The left elevon's servo lies on its side in the lower wing skin, on a removable cover. Design that cover. In mm from the hinge's inboard end: x ahead of the hinge, y along it, z up.
- A frame in the skin takes the cover at x = 87, y = 132, with its seat at about z = -13, some 2.5° lower toward the front. The skin's opening is 59 x 69 and the frame's is 48 x 56 with corners of 9; four screw posts stand ±24.5 and ±29.5 from their middle.
- The servo's case is 30 x 35 x 10, centred at z = 0. Its lugs, 1.5 thick, lie at x = 68.5 and 105.5, y = 126.5.
- Its arm, 2 thick, turns about x = 80, z = 0 at y = 150. It hangs down 20 and swings 25° each way.
- Peak torque is 0.7 N m. All screws are 2.2 mm tapping screws.
- Painted, outdoors, flush with the wing. 150 a year.

Fixing the servo to the cover means that, once its rod is undone, four screws bring it out. The cover then carries the servo's load: 0.7 N m on a 20 mm arm is 35 N along the rod.

Two posts, 5.8 mm thick, rise to the lugs. They are about 9 and 11 mm long, because the skin slopes while the servo must stay level with the hinge. The arm lies 23.5 mm outboard of them, so each takes about 28 N sideways and bends with roughly 16 MPa at the foot, which PA12 bears. Pilot holes of 1.8 mm, 7 mm deep, take the tapping screws.

The plate is 58 x 68 mm, which leaves 0.5 mm all round, and 1 mm thick where it lies on the frame. That thickness throughout would be too thin to hold the posts: 28 N at 13 mm would bend the plate round a post's foot with 3M/(πrt²), about 120 MPa, and sintered PA12 breaks near 48 MPa. So a pad of 47 x 55 x 2 mm with 8.5 mm corners on its inner face thickens it to 3 mm within the frame's opening, which it clears by 0.5 mm all round. The posts then stand 11 mm out of it at most, and the stress falls to about 11 MPa, for some 5 g more. The arm leaves through a slot of 25 x 4 mm in plate and pad: long enough for its swing, with 1 mm free on each side. Sintering makes the plate and its slanted posts in one piece, and the outside can be sanded and painted with the wing.

CAD program (CadQuery, mm):

```python
"""Left servo cover."""

import math
import cadquery as cq

GLUE = 0.1  # bond line
SEAM_Y, TIP_Y = 195, 1004
ROOT_LINE = (SEAM_Y, 315, -105, 190, 32, 0, 0.5, 0.2, 190, 17, 0, 0.5, 1.6)
TIP_LINE = (TIP_Y, -110, -312, -164, 13.5, 0, 0.5, 0.05, -164, 7.5, 0, 0.5, 1.6)
ELEVON_Y = 498
ELEVON_CHORD = 47
HINGE_Z = 3.3
HINGE_SWEEP = math.degrees(math.atan2(ROOT_LINE[2] - TIP_LINE[2], TIP_Y - SEAM_Y))
SERVO_X = 80
LINK_Y = 150
LEVER_T = 2
SERVO_MIDDLE = (87, 126.5)
SERVO_LUG = 18.5
COVER_MIDDLE, COVER, COVER_SCREW = (87, 132), (58, 68, 1), (24.5, 29.5)
COVER_PAD = (47, 55, 2)  # thickens the cover under its posts, within the frame's opening
SERVO_LUGS, LUG_T = [(SERVO_MIDDLE[0] + side * SERVO_LUG, SERVO_MIDDLE[1]) for side in (1, -1)], 1.5


def wing_line(y):
    """The wing's section: straight from root to tip."""
    return [a + (b - a) * (y - SEAM_Y) / (TIP_Y - SEAM_Y) for a, b in zip(ROOT_LINE, TIP_LINE)]


def rise(x, nose, tail, crest, height, full, end, slope):
    """Height of a half section: an elliptic nose, a reflexed run aft, and a rounded trailing edge."""
    if x > crest:
        s = min((x - crest) / (nose - crest), 1)
        return height * math.sqrt(1 - s * s) * (1 + full * s * s)
    run, edge = (crest - x) / (crest - tail), min(max((x - tail) / (end + 1), 0), 1)
    return (end + (height - end) * (1 - (3 - slope) * run**2 + (2 - slope) * run**3)) * math.sqrt(edge * (2 - edge))


def skin_z(x, y):
    """z of the belly skin's inner face over (x, y)."""
    line = wing_line(y)
    return -(GLUE + rise(x, *line[1:3], *line[8:13]))


def skin_plane(x, y, x_dir):
    """The plane that touches the skin's inner face there; its z points into the aircraft."""
    normal = cq.Vector(skin_z(x - 1, y) - skin_z(x + 1, y), skin_z(x, y - 1) - skin_z(x, y + 1), 2).normalized()
    return cq.Plane(origin=(x, y, skin_z(x, y)), xDir=x_dir - normal * normal.dot(x_dir), normal=normal)


def point(place, x=0, y=0, z=0):
    return (place * cq.Location((x, y, z))).toTuple()[0]


def way(place, x=0, y=0, z=0):
    return cq.Vector(*point(place, x, y, z)) - cq.Vector(*point(place))


def pattern(x, y):
    return [(x, y), (-x, y), (-x, -y), (x, -y)]


HINGE = cq.Location((wing_line(ELEVON_Y)[2] + ELEVON_CHORD, ELEVON_Y, HINGE_Z), (0, 0, HINGE_SWEEP))  # y runs along the left elevon's hinge
COVER_SEAT = cq.Location(skin_plane(*point(HINGE, *COVER_MIDDLE)[:2], way(HINGE, x=1))) * cq.Location((0, 0, 0.4))


def make_left_servo_cover():
    """The servo is screwed to its two posts, and its arm passes the slot."""
    seat = cq.Plane(HINGE.inverse * COVER_SEAT)
    above_seat = cq.Workplane(seat).workplane(offset=-COVER[2] / 2).rect(*COVER[:2]).extrude(20)
    posts = (
        cq.Workplane("XY", origin=(0, 0, -LUG_T / 2))
        .pushPoints(SERVO_LUGS)
        .circle(2.9)
        .extrude(-20)
        .pushPoints(SERVO_LUGS)
        .circle(0.9)
        .cutBlind(-7)
        .intersect(above_seat)
    )
    plate_outline = (
        cq.Sketch()
        .rect(*COVER[:2])
        .vertices()
        .fillet(4.5)
        .reset()
        .push(pattern(*COVER_SCREW))
        .circle(1.2, mode="s")
        .reset()
    )
    plate = cq.Workplane(seat).placeSketch(plate_outline).extrude(-COVER[2])
    pad_outline = cq.Sketch().rect(*COVER_PAD[:2]).vertices().fillet(8.5).reset()
    pad = cq.Workplane(seat).placeSketch(pad_outline).extrude(COVER_PAD[2])
    slot = (
        cq.Workplane(seat)
        .pushPoints([(SERVO_X - COVER_MIDDLE[0], LINK_Y - COVER_MIDDLE[1])])
        .slot2D(25, LEVER_T + 2)
        .extrude(2 * COVER_PAD[2], both=True)  # through plate and pad
    )
    return posts.union(plate).union(pad).cut(slot)


result = make_left_servo_cover()
```
